This piece ties the upright frame of a press loading robot to its base plate; 300 are needed a year. Measure x forward from the swing axis and y from the centre line. The flat base below has M12 threads at (-140, ±126), (-20, ±126) and (100, ±100), and 10 mm dowels standing 15 mm proud at (-80, ±126). On top stand a 15 mm wall with M8 threads at x -174, y ±40 and ±125, and 6 mm dowels 7 mm proud at y ±82; two 15 mm braces with M8 threads at x -121, -41 and 39, y ±155.5; and eight 20 mm posts, each held down by an M8 screw from above, at (2, ±52), (82, ±52), (-90, ±62) and (-36, ±62). An overrun of the swing twists the frame with 1.3 kN m about the vertical. Stay within the cabinet's outline: y ±190, front at x 160, front corners cut by 70 mm.

Everything here is a flat joint, so a flat plate does it: 15 mm S235, plasma cut to 425 x 330 mm, then drilled, tapped and reamed in a jig; the two dowel slots are milled. The front corners are cut by 50 mm; square ones would stick out past the cabinet's cut corners.

Wall and braces are screwed from below. Their M8 heads sink into counterbores 8.4 mm deep, so the underside lies flat on the base. The posts' screws come from above into eight M8 threads in the plate.

Six 13.5 mm holes take the M12 bolts. Under 1.3 kN m the most loaded carries about 1.6 kN sideways, which the clamped joint takes by friction. For each pair of dowels there is one round hole and one slot 2 mm longer than wide, so an error in their distance doesn't jam the joint. The shallow seats for the wall's dowels are 8 mm deep.

CAD program (build123d, mm):

```python
"""Frame foot."""

import math
from build123d import *

FRONT = (1, 0, 0)
LEFT = (0, 1, 0)
UP = (0, 0, 1)
DOWN = (0, 0, -1)
CUT = Mode.SUBTRACT


def pairs(us, vs):
    return [(u, v) for u in us for v in vs]


def both(half):
    return -half, half


def row(middle, pitch, count):
    return [middle + (k - (count - 1) / 2) * pitch for k in range(count)]


def shifted(pattern, du, dv):
    return [(u + du, v + dv) for u, v in pattern]


def mirrored(half):
    """An outline that is symmetric about its first axis, from its one half."""
    return half + [(u, -v) for u, v in reversed(half)]


CLEAR = {3: 3.4, 4: 4.5, 5: 5.5, 6: 6.6, 8: 9, 10: 11, 12: 13.5}
SINK = {4: (8, 4.4), 5: (9.5, 5.4), 6: (11, 6.4), 8: (14, 8.4), 10: (17.5, 10.4)}
DOWEL_SLOT = 2  # how much longer than wide the slot is that takes the second of two dowels
PLATE_T = 15
FRAME_FOOT = mirrored([(-290, 165), (85, 165), (135, 115)])
FRAME_BOLTS = pairs((-140, -20), both(126)) + pairs([100], both(100))
FRAME_DOWELS = pairs([-80], both(126))
WALL_X = -166
WALL_BACK = WALL_X - PLATE_T
SEAT_DEPTH = 1
SEAT_X = WALL_X - SEAT_DEPTH
WALL_FOOT_SCREWS, WALL_DOWELS = pairs([(WALL_BACK + SEAT_X) / 2], (*both(125), *both(40))), pairs([(WALL_BACK + SEAT_X) / 2], both(82))
BRACE_Y = 148
BRACE_YS = both(BRACE_Y + PLATE_T / 2)
BRACE_FOOT_SCREWS = row(125, 80, 3)
FOOT_SCREWS = WALL_FOOT_SCREWS + shifted(pairs(BRACE_FOOT_SCREWS, BRACE_YS), WALL_X, 0)
BELT_PITCH = 5
LIFT_TEETH = 30


def belt_centres(length, first, second):
    straight, step = length - (first + second) * BELT_PITCH / 2, (second - first) * BELT_PITCH / math.pi
    return round((straight + math.sqrt(straight ** 2 - 2 * step ** 2)) / 4, 1)


SUPPORT_H = 34
SCREW_X = SEAT_X + SUPPORT_H
LIFT_BELT_L = 500
LIFT_CENTRES = belt_centres(LIFT_BELT_L, LIFT_TEETH, LIFT_TEETH)
LIFT_MOTOR_X = SCREW_X + LIFT_CENTRES
MOTOR_POSTS = pairs(both(40), both(52))
ROD_DECK_X = -63
ROD_POSTS = pairs(both(27), both(62))
DECK_POSTS = shifted(MOTOR_POSTS, LIFT_MOTOR_X, 0) + shifted(ROD_POSTS, ROD_DECK_X, 0)


def spots(out, level, pattern):
    """Places on a face that looks toward out; level is its coordinate, pattern gives the other two."""
    k = [abs(v) for v in out].index(1)
    return [Plane((*p[:k], level, *p[k:]), x_dir=FRONT if k else LEFT, z_dir=out).location for p in pattern]


def drilled(places, d, depth):
    with Locations(*places):
        Cylinder(d / 2, depth, align=(Align.CENTER, Align.CENTER, Align.MAX), mode=CUT)


def sunk(places, m, depth, sink=None):
    """A clearance hole with a counterbore for a cap screw."""
    drilled(places, CLEAR[m], depth)
    drilled(places, SINK[m][0], sink or SINK[m][1])


def window(places, u, v, depth, radius=None):
    """A pocket with round corners, or without a radius a slot."""
    with BuildSketch() as shape:
        if radius:
            RectangleRounded(u, v, radius)
        else:
            SlotOverall(max(u, v), min(u, v), rotation=90 * (v > u))
    for place in places:
        extrude(place * shape.sketch, amount=-depth, mode=CUT)


def dowel_seats(places, d, depth):
    """For two dowels that stand in the mating piece: a hole, and a slot that points at it and takes up the error of their distance."""
    hole, slot = places
    toward = (slot.inverse() * hole).position
    drilled([hole], d, depth)
    window([slot * Rot(0, 0, math.degrees(math.atan2(toward.Y, toward.X)))], d + DOWEL_SLOT, d, depth)


def outline(points, radius=0):
    with BuildSketch() as sketch:
        with BuildLine():
            Polyline(*points, close=True)
        make_face()
        if radius:
            fillet(sketch.vertices(), radius)
    return sketch.sketch


with BuildPart() as foot:
    extrude(outline(FRAME_FOOT, 10), amount=PLATE_T, dir=UP)
    drilled(spots(UP, PLATE_T, FRAME_BOLTS), CLEAR[12], PLATE_T)
    dowel_seats(spots(UP, PLATE_T, FRAME_DOWELS), 10, PLATE_T)
    dowel_seats(spots(UP, PLATE_T, WALL_DOWELS), 6, 8)
    drilled(spots(UP, PLATE_T, DECK_POSTS), 8, PLATE_T)
    sunk(spots(DOWN, 0, FOOT_SCREWS), 8, PLATE_T)

result = foot.part
```
